Both side brushes of a sweeper hang on one swinging carrier. This shaft is what it swings on.

- The shaft spans two 3 mm steel walls whose outer faces are 512 mm apart. Each has a 20.4 mm hole.
- The carrier's two plain bushes, bore 20.15 mm, sit just inside the walls, with their middles 10 mm from the walls' middles.
- The carrier turns a few degrees up and down. The shaft itself must neither turn nor wander, or it will wear the walls.
- It goes in from one side after the carrier is in place, and comes out the same way.
- Load: 950 N across the shaft, shared by the two bushes.
- Outdoors, with spray from below. 300 needed a year.

The bushes set the diameter at 20 mm, which is a stock size, so bright S235 bar is sawn to length and its outside is left as drawn. Zinc plating guards it from spray.

Strength isn't the question: 475 N × 10 mm / 785 mm³ is about 6 MPa.

Holding it still is. The bar is 511.6 mm long, 0.4 mm less than the walls measure outside. Each end is tapped M8, 18 mm deep. A screw with a large washer at each end presses the wall 0.2 mm inward until the washer seats on the bar, so shaft and walls are clamped together. With no collar or head on the bar, it slides in or out from either side.

The part in FreeCAD (millimetres):

```python
"""Carrier shaft."""

import FreeCAD as App
import Part
from FreeCAD import Vector

SHEET = 3
WALL_X = 253
OUTSIDE = WALL_X + SHEET
SHAFT_D = 20
SIDES = (1, -1)
Z = Vector(0, 0, 1)
END_THREAD = 18
END_DRILLED = 26
CARRIER_SHAFT = 2 * OUTSIDE - 0.4
d = SHAFT_D
length = CARRIER_SHAFT

rod = Part.makeCylinder(d / 2, length, Vector(0, 0, -length / 2))
for side in SIDES:
    end = Vector(0, 0, side * length / 2)
    inward = Z * -side
    rod = rod.cut(Part.makeCylinder(4, END_THREAD, end, inward))  # M8
    rod = rod.cut(Part.makeCylinder(3.4, END_DRILLED - 2, end, inward))

result = rod
Part.show(result)
```
